- Need: a piston for a double-acting air cylinder, 6 mm bore, up to 10 bar, 2,000 a year.
- Datum: its front face, which clamps a spacer (hub 3.4 mm in diameter) on the rod.
- The rod's M2 threaded tail reaches 3.55 mm behind that face. No air may leak along it; thread sealant is allowed.
- It carries two bought rings: a split guide ring, 6 x 5 x 1.8 mm, and a slim double-acting seal, 6 x 3.6 x 0.9 mm.
- Retracted, a fixed soft stop ring (3.6 to 5.5 mm in diameter) meets it 5.6 mm behind the datum, with 72 N, and gives 0.55 mm.
- In that position, before the stop gives, the smooth bore ends 6.17 mm behind the datum. The seal must not leave it.
- Assembled from the rear, with a hand driver.

The stop ring fixes the length at 5.6 mm, and two rings have to share it. The guide ring's groove comes first, 1.9 mm wide and 5 mm in diameter, behind a 0.7 mm land. Another 0.7 mm land separates it from the seal's groove, 1.2 mm wide and 3.6 mm in diameter.

That groove ends 4.5 mm behind the front face. With the stop squeezed 0.55 mm it is at 5.05 mm, still 1.1 mm inside the smooth bore.

The body is 5.8 mm in diameter, 0.1 mm clear all round, so the guide ring touches the bore and the metal doesn't. Under the seal, 0.8 mm of wall is left outside the M2 thread.

The thread runs right through and is closed by sealing threadlocker. A slot 1 mm wide and 0.5 mm deep in the rear face takes the driver. Stainless 303 is turned, tapped and grooved in one chucking, which keeps grooves and thread on one axis.

The part in build123d (millimetres):

```python
"""Piston. The guide ring lies in the front groove and the seal in the rear one."""

from build123d import *

LEAD = 0.3  # bevel on the outer edge of both ends
MOUTH = 0.25
PISTON_D = 5.8
PISTON_L = 5.6
PISTON_LAND = 0.7
RING_GROOVE_D = 5
RING_GROOVE_W = 1.9
PISTON_GROOVE_AT, PISTON_GROOVE_D, PISTON_GROOVE_W = 2 * PISTON_LAND + RING_GROOVE_W, 3.6, 1.2
PISTON_SLOT = (1, 0.5)  # width and depth; takes a driver
TAIL_M = 2
DOWN = (Align.CENTER, Align.CENTER, Align.MAX)


def facing(normal, points):
    """Places on a face that looks along normal."""
    return Locations(*[Plane(origin=p, z_dir=normal) for p in points])


def sunk_hole(d, depth, mouth=MOUTH):
    """A flat-bottomed hole with a countersunk mouth; a thread, at its major diameter."""
    CounterSinkHole(d / 2, d / 2 + mouth, depth, counter_sink_angle=90)


def half_section(outline):
    """The section of a turned piece, from (diameter, z) points."""
    with BuildSketch(Plane.XZ) as section:
        Polygon(*[(d / 2, z) for d, z in outline], align=None)
    return section.sketch


ring_end, groove_end = PISTON_LAND + RING_GROOVE_W, PISTON_GROOVE_AT + PISTON_GROOVE_W
with BuildPart() as piston:
    revolve(half_section([
        (0, 0), (PISTON_D - 2 * LEAD, 0), (PISTON_D, LEAD), (PISTON_D, PISTON_LAND), (RING_GROOVE_D, PISTON_LAND), (RING_GROOVE_D, ring_end),
        (PISTON_D, ring_end), (PISTON_D, PISTON_GROOVE_AT), (PISTON_GROOVE_D, PISTON_GROOVE_AT), (PISTON_GROOVE_D, groove_end),
        (PISTON_D, groove_end), (PISTON_D, PISTON_L - LEAD), (PISTON_D - 2 * LEAD, PISTON_L), (0, PISTON_L)]), Axis.Z)
    with facing((0, 0, -1), [(0, 0, 0)]):
        sunk_hole(TAIL_M, PISTON_L + 1, 0.15)
    with Locations((0, 0, PISTON_L)):
        Box(2 * PISTON_D, *PISTON_SLOT, align=DOWN, mode=Mode.SUBTRACT)

result = piston.part
```
